Behind the plastic front of a benchtop robot, a part is needed that closes the metal base and holds that front. 600 a year.

Coordinates: x from the machine's middle, z from the bench, mm.
- It seats on the ends of two side frames, whose outline goes from z 10 to 105, 386 wide at the foot and 400 near the deck. A recess along each side goes in to x ±185 between z 16 and 28, and opens out to x ±193 at z 15 and 30. The top corners are bevelled by 2. M4 threads: (±124, 95), (±184, 95), (±182, 34).
- The plastic front has M4 threads at (±140, 24) and (±82, 70). It is a moulding some 400 wide, so these may lie up to 1 mm off sideways. Its screws must come from inside the base.
- Two sheet panels lie across the top, within x ±172, and reach down to z 103.5.
- Cables for the display, buttons and stop switch pass through between x 60 and 155, z 45 and 58, with their plugs. They must not chafe.
- Pushes on the stop button reach this part through the plastic front.

The part ties a wide moulding to the frames and takes the push on the stop button, so I make it a stiff flat plate: 2 mm steel, laser-cut and zinc plated.

Its outline matches the frame ends. The top edge is cut down by 2 mm over 344.6 mm, to z = 103, which leaves 0.5 mm under the sheet panels.

Six 5 mm holes take the M4 screws into the frames. The four holes for the plastic front are slots, 6.5 mm long and 4.8 mm high. They allow 1.25 mm either way sideways, where the moulding varies most, but only 0.4 mm up and down, so the front stays level with the deck.

One window of 130 x 28 mm passes all the cables, wide enough for their plugs. Its corners have a 6 mm radius, so that a rubber edge strip follows them without kinking and covers the cut edge.

The model, in FreeCAD:

```python
"""Front plate, drawn lying flat: x from the machine's middle, y is the height from the bench, z runs from the frame ends toward the plastic front."""

import FreeCAD as App
import Part
from FreeCAD import Vector

CLEAR = {3: 3.4, 4: 4.5, 5: 5.5, 6: 6.6}
STEEL_SHEET = 2
BASE_HALF = 200
DECK = 105
FOOT_HEIGHT = 10
SKIRT_HALF, SKIRT_LOW, RECESS_HALF, RECESS_HIGH, RECESS_LOW = 193, 30, 185, 28, 16
END_SCREWS = [(124, 95), (184, 95), (182, 34)]
BEZEL_BOSSES = [(hand * x, z) for hand in (-1, 1) for x, z in ((140, 24), (82, 70))]
PANEL_HALF = 172
PANEL_RECESS = 2
FRONT_WINDOW, FRONT_WINDOW_RADIUS = ((36, 166), (33, 61)), 6  # way for the panel's wires


def both(size):
    return (-size, size)


def patch(xs, ys, radius=0):
    block = Part.makeBox(xs[1] - xs[0], ys[1] - ys[0], STEEL_SHEET, Vector(xs[0], ys[0], 0))
    if radius:
        block = block.makeFillet(radius, [e for e in block.Edges if e.BoundBox.ZLength > STEEL_SHEET / 2])
    return block


def outline(points):
    wire = Part.makePolygon([Vector(x, y, 0) for x, y in points + points[:1]])
    return Part.Face(wire).extrude(Vector(0, 0, STEEL_SHEET))


def slot(x, y, length, width):
    r = width / 2
    h = length / 2 - r
    wire = Part.Wire([
        Part.LineSegment(Vector(x - h, y - r, 0), Vector(x + h, y - r, 0)).toShape(),
        Part.Arc(Vector(x + h, y - r, 0), Vector(x + h + r, y, 0), Vector(x + h, y + r, 0)).toShape(),
        Part.LineSegment(Vector(x + h, y + r, 0), Vector(x - h, y + r, 0)).toShape(),
        Part.Arc(Vector(x - h, y + r, 0), Vector(x - h - r, y, 0), Vector(x - h, y - r, 0)).toShape(),
    ])
    return Part.Face(wire).extrude(Vector(0, 0, STEEL_SHEET))


def base_outline():
    half = [(SKIRT_HALF, FOOT_HEIGHT), (SKIRT_HALF, RECESS_LOW - 1), (RECESS_HALF, RECESS_LOW), (RECESS_HALF, RECESS_HIGH),
            (SKIRT_HALF, SKIRT_LOW), (BASE_HALF, DECK - 2), (BASE_HALF - 2, DECK)]
    base = outline(half + [(-x, z) for x, z in half[::-1]])
    screws = [Part.makeCylinder(2.5, STEEL_SHEET, Vector(hand * x, z, 0)) for hand in both(1) for x, z in END_SCREWS]
    return base.cut(screws)


plate = base_outline()
plate = plate.cut(patch(both(PANEL_HALF + 0.3), (DECK - PANEL_RECESS, DECK)))
plate = plate.cut(patch(*FRONT_WINDOW, FRONT_WINDOW_RADIUS))
plate = plate.cut([slot(x, z, 6.5, CLEAR[4] + 0.3) for x, z in BEZEL_BOSSES])

result = plate
Part.show(result)
```
